A gripper finger is two flat plates stacked face to face, and this is the one that takes the screw heads' side at the tip. Dimensions are in mm from the finger's front pivot, with x toward the tip and the object on the −y side.

- M3 screws pass through at the front pivot (0, 0) and the rear pivot (−20.5, 9.25). They clamp the stack against brass bushes.
- The second plate has an M3 thread at (26.5, 0).
- A rubber pad, 9 long and as wide as the 6 mm stack, is stuck across both plates. Its back lies at y = −4.5, centred on x = 27.5.
- The opposite finger comes close when shut, so no metal may pass y = −4.7.
- The object pushes the pad with up to 29 N, shared by both plates.
- 800 a year, used on left and right fingers alike.

Half of the 6 mm stack is 3 mm, and I cut it by laser from 5052-H32. A flat plate can be turned over, so one part fits either finger.

The rear is a 9 mm wide bar between the two pivots. The front is a beam from y = −1.7 to 4.3, and it drops to a 9 mm land at y = −4.5 for the pad. Setting the beam back from the land lets the pad touch the object first.

The beam is 6 mm deep. Where it leaves the front pivot's eye, 14.5 N acts at 23.5 mm, so the stress is 14.5 × 23.5 / (3 × 6² / 6) = 19 MPa.

All three holes are 3.2 mm, for M3 screws. The pivots need no reaming here, because the plate is clamped and the turning happens on the bushes. The tip screw draws the plates together behind the pad, so that they press as one jaw.

CAD program (OpenSCAD, mm):

```openscad
// Finger plate.

$fn = 96;

M3_CLOSE = 3.2;
CLAW_T = 3;
MODULE = 1.5;
TEETH = 19;
GEAR_X = 26;
GEAR_Y = MODULE * TEETH / 2;
LINK_X = 46.5;
LINK_Y = 5;
CRANK_W = 9;
FINGER_PIN = [GEAR_X - LINK_X, GEAR_Y - LINK_Y];
FINGER_L = 32.5;
FINGER_BACK = 4.3;
JAW_FLAT = 1.7;
TIP_HOLE = [26.5, 0];
JAW_X = 23;
JAW_Y = 4.5;
PAD_L = 9;
eps = 0.01;

// Arc of radius r that rounds the outer corner p between a and b, counterclockwise.
function rounded(a, p, b, r, steps = 16) =
    let (
        u = (a - p) / norm(a - p),
        v = (b - p) / norm(b - p),
        half = acos(u * v) / 2,
        centre = p + (u + v) / norm(u + v) * r / sin(half),
        start = atan2(-u[1], -u[0]) - 90,
        sweep = 180 - 2 * half
    )
    [for (i = [0 : steps])
        let (t = start + sweep * i / steps)
        centre + r * [cos(t), sin(t)]];

// About the front pivot; the land for the jaw's pad lies at y = -JAW_Y.
module finger_outline() {
    jaw = [[JAW_X, -JAW_Y], [JAW_X + PAD_L, -JAW_Y]];
    heel = [JAW_X - 4, -JAW_FLAT];
    crown = [FINGER_L - 3.5, FINGER_BACK];
    tip = [FINGER_L, -JAW_FLAT];
    back = [0, FINGER_BACK];

    // Round the inner corners at the heel and where the crank meets the finger.
    offset(r = -1.5) offset(delta = 1.5) union() {
        polygon(concat(
            [[0, -JAW_FLAT], heel],
            jaw,
            rounded(jaw[1], tip, crown, 3),
            rounded(tip, crown, back, 3),
            [back]
        ));
        rotate(atan2(FINGER_PIN[1], FINGER_PIN[0]))
            hull()
                for (x = [0, norm(FINGER_PIN)])
                    translate([x, 0]) circle(d = CRANK_W);
    }
}

module hole(d) {
    translate([0, 0, -eps]) cylinder(d = d, h = CLAW_T + 2 * eps);
}

tip_hole = M3_CLOSE;

difference() {
    linear_extrude(CLAW_T) finger_outline();
    for (p = [[0, 0], FINGER_PIN])
        translate(p) hole(M3_CLOSE);
    translate(TIP_HOLE) hole(tip_hole);
}
```
